- Closes one end of a sealed electronics box in an unmanned helicopter, and carries its two cable sockets.
- Datum: the box's centre line, on its underside.
- The box is a channel of 1 mm aluminium, 84 mm wide inside, with 1 mm inside bends and sides 52 mm high. It ends 5 mm beyond the wall's inner face.
- Sockets: 22 mm threaded bodies at ±20 mm, 28 mm up. Each has a 28 mm flange with an O-ring inside and a 3 mm thick nut, 26 mm across flats, outside. The mating plug's ring comes to 9 mm from the wall's inner face.
- A sheet cover lies over the top with its underside 54 mm up. Its holes for M3 screws are at ±36.5 mm, 10.5 mm outside the wall's inner face. A 3 mm foam seal under it rests on the rims.
- Rain, vibration, and plugs pulled by hand.
- 60 a year.

Sixty walls a year with lugs and socket holes suit printing, and ASA takes the weather.

The wall is 5 mm thick. With the 3 mm nut that makes 8 mm, so the plug's ring still has 1 mm free. It is 83.9 mm wide, rounded at the foot to follow the channel's bends, and glued in. Two 22.4 mm holes take the sockets.

The cover's screws must stay outside the seal, or each would be a leak. So two lugs stand on the outer face, 9 mm wide, with holes for melted-in M3 inserts. Their tops are at 54 mm, 2 mm above the wall's rim. The cover lands on them, and the foam is always squeezed from 3 to 2 mm, however hard the screws are driven.

It prints with its inner face down. The step where the lugs pass the rim is a 45 degree slope and needs no support.

CAD program (FreeCAD, mm):

```python
"""End wall."""

import FreeCAD as App
import Part
from FreeCAD import Vector

Y = Vector(0, 1, 0)
Z = Vector(0, 0, 1)
SIDES = (-1, 1)  # left, right, seen from outside the box
BOX_W = 86
BOX_H = 52
BOX_T = 1
END_WALL = 5
GASKET = (3, 2, 4.5)
COVER_SCREW = (10.5, 36.5)
INSERT = (3, 4)
PLUG_D = 22
PLUG_Y = 20
PLUG_Z = 28


def barrel(d, start, way, length):
    """A round boss, or a plain bore, from a point along way."""
    return Part.makeCylinder(d / 2, length, Vector(*start), way)


def make_end_wall():
    """Glued into an end of the tray; z looks outward and y up. The cover is screwed down on its two lugs, outside the gasket."""
    half, floor, (out, aside), seat = BOX_W / 2 - BOX_T - 0.05, BOX_T + 0.05, COVER_SCREW, BOX_H + GASKET[1]
    wall = Part.makeBox(2 * half, BOX_H - floor, END_WALL, Vector(-half, floor, 0))
    corners = [e for e in wall.Edges if abs(e.CenterOfMass.y - floor) < 0.01 and abs(e.CenterOfMass.z - END_WALL / 2) < 0.01]
    wall = wall.makeFillet(BOX_T, corners)
    lugs, bores = [], []
    for side in SIDES:
        x = side * aside - 4.5
        points = [(BOX_H - 10, END_WALL), (BOX_H, END_WALL), (seat, END_WALL + GASKET[1]), (seat, out + 4.5), (BOX_H - 10, out + 4.5)]
        profile = Part.makePolygon([Vector(x, y, z) for y, z in points + points[:1]])
        lugs.append(Part.Face(profile).extrude(Vector(9, 0, 0)))
        bores.append(barrel(INSERT[0] + 0.92, (side * aside, seat, out), Y * -1, INSERT[1] + 2))
        bores.append(barrel(PLUG_D + 0.4, (side * PLUG_Y, PLUG_Z, 0), Z, END_WALL))
    return wall.multiFuse(lugs).removeSplitter().cut(bores)


result = make_end_wall()
Part.show(result)
```
